This piece closes the front of a servo motor, centres it on the machine and carries the front bearing and shaft seal; 12,000 are needed a year. Measured rearward from the mounting face, it has a 95 j6 spigot reaching 3 mm forward, four M8 screws through it on a 115 mm circle at 45 degrees, a 25 x 40 x 7 seal from 3.5 to 10.5, a wave spring bearing at 12, a sliding 47 mm bearing from 14.2 to 26.2, and a joint at 9 with a housing of 87 mm bore, sealed by an 83 x 2 O-ring and pulled up by four M4 bolts at (±42, ±26.5) that reach 6 mm in. The bearing brings 622 N radially, the motor's reaction is 15 N m, water jets strike the front, resin begins 26.5 mm back (28.5 within 29 mm of the axis), and the outline must stay within 110 mm square.

Seal, bearing, spigot and housing register must share one axis, so one piece carries them all. At 12,000 a year a die casting in A380 pays. Only the seats, spigots, joint faces and holes are machined, from 0.4 mm of stock.

The plate is 98 mm square and 9 mm thick, which leaves at least 3 mm outside each 9 mm screw hole. Solid metal inside the spigot would cast badly, so the front is recessed 12 mm deep and 85 mm wide. A 3.5 mm floor and eight ribs, also 3.5 mm wide, tie the hub to the rim. The hub keeps at least 3.7 mm of wall round the bearing.

Curved pockets in the joint face thin the plate outside the O-ring. The groove leaves 1.6 mm for the 2 mm cord, a 20 % squeeze. The M4 holes are blind and stop 0.9 mm short of the mounting face.

The model, in FreeCAD:

```python
"""Front flange."""

import math
import FreeCAD as App
import Part
from FreeCAD import Vector

FRAME = 98
TIE_X = 42
TIE_Y = 26.5
TIES = [(sx * TIE_X, sy * TIE_Y) for sx, sy in ((1, 1), (-1, 1), (-1, -1), (1, -1))]
STOCK = 0.4  # on cast faces that are machined
LEAD_IN = 0.5
REGISTER_L, REGISTER_PLAY = 7, 0.03  # spigots between the shells
RING_GROOVE_W = 2.65
RING_GROOVE_DEPTH = 1.6
RING_GROOVE_AT = 2
PITCH = {2.5: 0.45, 3: 0.5, 4: 0.7, 6: 1}
FLANGE_T, FLANGE_CORNER = 9, 8
SPIGOT_D, SPIGOT_H = 95, 3  # IEC 60072 FF115, j6
MOUNT_CIRCLE, MOUNT_HOLE = 115, 9  # IEC 60072 FF115, for M8
RECESS_D, RECESS_FLOOR, FLANGE_WALL = 85, 9, 3.5
HUB_D, HUB_FACE, HUB_STEP_D, HUB_STEP = 46.5, 3, 54, 7.5
RIBS, RIB_W, RIB_TOP = 8, 3.5, 5
DATE_D, DATE_R, DATE_ANGLE = 11, 32.5, 67.5  # pad of the die's date insert
SEAL_D = 40
SEAL_FLOOR = 10.5
FLANGE_THROAT, WAVE_SEAT, FLANGE_HUB_END = 34, 12, 27
TIE_GRIP = 6  # thread in the flange
POCKET_R, POCKET_W, POCKET_DEPTH, POCKET_DRAFT = 46.4, 2.8, 6.5, 3.5  # they core the plate out under the housing
POCKETS = [(-18, 16), (18, 16), (59, 42), (121, 42)]  # middle and span
EAR_CORE_D = 3
FRONT_REGISTER_D = 87
FRONT_BEARING = (25, 47, 12, 32, 6.35, 10)  # 6005

X, Y, Z = Vector(1, 0, 0), Vector(0, 1, 0), Vector(0, 0, 1)


def polar(radius, angle):
    return radius * math.cos(math.radians(angle)), radius * math.sin(math.radians(angle))


def lean(depth, angle):
    return depth * math.tan(math.radians(angle))


def outline(corners, x_dir=X, y_dir=Y, origin=Vector(0, 0, 0)):
    """A face through corners (x, y) or (x, y, radius)."""
    points = [origin + x_dir * corner[0] + y_dir * corner[1] for corner in corners]
    bends = []
    for i, (point, corner) in enumerate(zip(points, corners)):
        if len(corner) < 3:
            bends.append((point, None, point))
            continue
        radius = corner[2]
        back = (points[i - 1] - point).normalize()
        ahead = (points[(i + 1) % len(points)] - point).normalize()
        half = back.getAngle(ahead) / 2
        reach = radius / math.tan(half)
        middle = point + (back + ahead).normalize() * (radius / math.sin(half) - radius)
        bends.append((point + back * reach, middle, point + ahead * reach))
    edges = []
    for i, (start, middle, end) in enumerate(bends):
        edges.append(Part.LineSegment(bends[i - 1][2], start).toShape())
        if middle is not None:
            edges.append(Part.Arc(start, middle, end).toShape())
    return Part.Face(Part.Wire(edges))


def section(corners):
    """Half a section (r, z), to revolve about z."""
    return outline(corners, X, Z)


def band(inner, outer, low, high):
    return section([(inner, low), (outer, low), (outer, high), (inner, high)])


def rounded_square(size, radius, z):
    h = size / 2
    corners = [(-h, -h, radius), (h, -h, radius), (h, h, radius), (-h, h, radius)]
    return outline(corners, origin=Vector(0, 0, z)).OuterWire


def arc_slot(middle, span, width, z):
    """A slot with round ends along the pocket circle."""
    h, first, last = width / 2, middle - span / 2, middle + span / 2

    def at(radius, angle):
        return Vector(*polar(radius, angle), z)

    first_tip = at(POCKET_R, first) + Vector(*polar(h, first - 90), 0)
    last_tip = at(POCKET_R, last) + Vector(*polar(h, last + 90), 0)
    return Part.Wire([
        Part.Arc(at(POCKET_R + h, first), at(POCKET_R + h, middle), at(POCKET_R + h, last)).toShape(),
        Part.Arc(at(POCKET_R + h, last), last_tip, at(POCKET_R - h, last)).toShape(),
        Part.Arc(at(POCKET_R - h, last), at(POCKET_R - h, middle), at(POCKET_R - h, first)).toShape(),
        Part.Arc(at(POCKET_R - h, first), first_tip, at(POCKET_R + h, first)).toShape()])


def pocket_core(middle, span, z, depth):
    """A curved blade of the die, which cores a joint face out from z."""
    inset = lean(abs(depth), POCKET_DRAFT)
    core = Part.makeLoft([arc_slot(middle, span, POCKET_W, z),
                          arc_slot(middle, span, POCKET_W - 2 * inset, z + depth)], True, True)
    return core.makeFillet(0.6, [e for e in core.Edges if abs(e.CenterOfMass.z - (z + depth)) < 0.01])


def rib_section(width, floor, top, radius):
    """A cast rib with draft, a rounded top and blended roots, across x = radius."""
    foot, up = width / 2 + lean(abs(top - floor), 3), math.copysign(1, top - floor)
    side = [(width / 2, top, 1), (foot, floor + 0.2 * up, 1), (foot + 1.5, floor - 0.4 * up)]
    return outline([(-y, *rest) for y, *rest in side[::-1]] + side, Y, Z, Vector(radius, 0, 0))


def tap_depths(d, grip):
    """Thread and core hole for a screw that goes grip deep."""
    return grip + 1.5 * PITCH[d], grip + 3 * PITCH[d]


def tapped_hole(d, grip):
    """What tap and flat-bottomed drill take away, downward from z = 0."""
    thread, core = tap_depths(d, grip)
    r = (d - PITCH[d]) / 2
    hole = section([(0, 0), (d / 2, 0), (d / 2, -thread), (r, -thread), (r, -core), (0, -core)])
    return hole.revolve(Vector(0, 0, 0), Z, 360)


def register(d, face, way, play=REGISTER_PLAY):
    """A spigot for a bore of d, from its shoulder to its end."""
    r, end = (d - play) / 2, face + way * REGISTER_L
    return [(r, face), (r, end - way * LEAD_IN), (r - LEAD_IN, end)]


def ring_groove(d, face, way):
    """The O-ring groove in such a spigot: floor radius, and both flanks."""
    return (d / 2 - RING_GROOVE_DEPTH, *sorted((face + way * RING_GROOVE_AT, face + way * (RING_GROOVE_AT + RING_GROOVE_W))))


def groove_cut(d, face, way):
    floor, low, high = ring_groove(d, face, way)
    return band(floor, d / 2 + 1, low, high)


MOUNTS = [polar(MOUNT_CIRCLE / 2, 45 + 90 * k) for k in range(4)]
FLANGE_REACH = MOUNT_CIRCLE / 2 + 12
FLANGE_REGISTER_END = FLANGE_T + REGISTER_L
FLANGE_FRONT_CUT = [(RECESS_D / 2 - 1, -SPIGOT_H), (SPIGOT_D / 2 - LEAD_IN, -SPIGOT_H), (SPIGOT_D / 2, LEAD_IN - SPIGOT_H), (SPIGOT_D / 2, 0), (FLANGE_REACH, 0)]
FLANGE_SEAL_CUT = [(SEAL_D / 2 + 0.3, HUB_FACE), (SEAL_D / 2, HUB_FACE + 0.8), (SEAL_D / 2, SEAL_FLOOR), (FLANGE_THROAT / 2 - 1, SEAL_FLOOR)]
FLANGE_REAR_CUT = [(FLANGE_REACH, FLANGE_T), *register(FRONT_REGISTER_D, FLANGE_T, 1)]
FLANGE_SEAT_CUT = [(FRONT_BEARING[1] / 2 + LEAD_IN, FLANGE_HUB_END), (FRONT_BEARING[1] / 2, FLANGE_HUB_END - LEAD_IN),
                   (FRONT_BEARING[1] / 2, WAVE_SEAT), (FLANGE_THROAT / 2 - 1, WAVE_SEAT)]
FLANGE_PARTING = FLANGE_T + STOCK


def flange_casting():
    back = RECESS_FLOOR + FLANGE_WALL
    seal, seat, spigot, rear = SEAL_D / 2 - STOCK, FRONT_BEARING[1] / 2 - STOCK, SPIGOT_D / 2 + STOCK, FRONT_REGISTER_D / 2 + STOCK
    inset = lean(FLANGE_T + 2 * STOCK, 1.5)
    plate = Part.makeLoft([rounded_square(FRAME, FLANGE_CORNER, FLANGE_PARTING),
                           rounded_square(FRAME - 2 * inset, FLANGE_CORNER - inset, -STOCK)], True, True)
    plate = plate.cut(Part.makeCylinder(RECESS_D / 2 + 0.6, 3 * FLANGE_T, Vector(0, 0, -1.5 * FLANGE_T)))
    body = section([
        (FLANGE_THROAT / 2, WAVE_SEAT - STOCK), (FLANGE_THROAT / 2 + 0.1, SEAL_FLOOR - STOCK), (seal - 0.4, SEAL_FLOOR - STOCK, 0.8), (seal, HUB_FACE),
        (HUB_D / 2, HUB_FACE, 0.6), (HUB_D / 2 + 0.4, HUB_STEP, 0.8), (HUB_STEP_D / 2, HUB_STEP, 0.8), (HUB_STEP_D / 2 + 1, RECESS_FLOOR, 0.8),
        (RECESS_D / 2 - 3.5, RECESS_FLOOR, 1.5), (RECESS_D / 2 - 0.6, RECESS_FLOOR - 2.5, 1.5), (RECESS_D / 2, -SPIGOT_H - STOCK),
        (spigot, -SPIGOT_H - STOCK), (spigot + 0.2, -STOCK), (spigot + 0.2, FLANGE_PARTING), (rear + 0.2, FLANGE_PARTING), (rear, FLANGE_REGISTER_END),
        (rear - 4.4, FLANGE_REGISTER_END), (rear - 4.7, back, 1.5), (HUB_STEP_D / 2 + 1, back, 1.5), (HUB_STEP_D / 2 + 0.2, FLANGE_HUB_END),
        (seat, FLANGE_HUB_END), (seat - 0.7, WAVE_SEAT + STOCK, 0.8), (FLANGE_THROAT / 2, WAVE_SEAT + STOCK)])
    casting = plate.fuse(body.revolve(Vector(0, 0, 0), Z, 360)).removeSplitter()
    for x, y in MOUNTS:
        casting = casting.cut(Part.makeCone(MOUNT_HOLE / 2 - 0.3, MOUNT_HOLE / 2 - 0.85, FLANGE_T + 2 * STOCK, Vector(x, y, -STOCK)))
    for half in (0, 180):
        for middle, span in POCKETS:
            casting = casting.cut(pocket_core(half + middle, span, FLANGE_PARTING, -POCKET_DEPTH))
    for x, y in TIES:
        casting = casting.cut(Part.makeCone(EAR_CORE_D / 2 - 0.25, EAR_CORE_D / 2, POCKET_DEPTH, Vector(x, y, FLANGE_PARTING - POCKET_DEPTH)))
    rib = rib_section(RIB_W, RECESS_FLOOR, RIB_TOP, HUB_D / 2 - 1).extrude(X * ((RECESS_D - HUB_D) / 2 + 1.2))
    for k in range(RIBS):
        casting = casting.fuse(rib.rotated(Vector(0, 0, 0), Z, k * 360 / RIBS)).removeSplitter()
    date_r = DATE_D / 2 - 0.5
    date_pad = Part.makeCone(date_r - lean(0.3, 20), date_r, 0.3, Vector(*polar(DATE_R + 0.8, DATE_ANGLE), RECESS_FLOOR - 0.3))
    return casting.fuse(date_pad).removeSplitter()


flange = flange_casting()
for profile in (
        section([*FLANGE_FRONT_CUT, (FLANGE_REACH, -SPIGOT_H - 1), (RECESS_D / 2 - 1, -SPIGOT_H - 1)]),
        section([*FLANGE_SEAL_CUT, (FLANGE_THROAT / 2 - 1, HUB_FACE)]),
        section([*FLANGE_REAR_CUT, (FLANGE_REACH, FLANGE_REGISTER_END)]),
        groove_cut(FRONT_REGISTER_D, FLANGE_T, 1),
        section([*FLANGE_SEAT_CUT, (FLANGE_THROAT / 2 - 1, FLANGE_HUB_END)])):
    flange = flange.cut(profile.revolve(Vector(0, 0, 0), Z, 360))
for x, y in MOUNTS:
    flange = flange.cut(Part.makeCylinder(MOUNT_HOLE / 2, FLANGE_T + 2, Vector(x, y, -1)))
    flange = flange.cut(Part.makeCone(MOUNT_HOLE / 2 + LEAD_IN, MOUNT_HOLE / 2, LEAD_IN, Vector(x, y, 0)))
tie_hole = tapped_hole(4, TIE_GRIP)
for x, y in TIES:
    flange = flange.cut(tie_hole.translated(Vector(x, y, FLANGE_T)))

result = flange.removeSplitter()
Part.show(result)
```
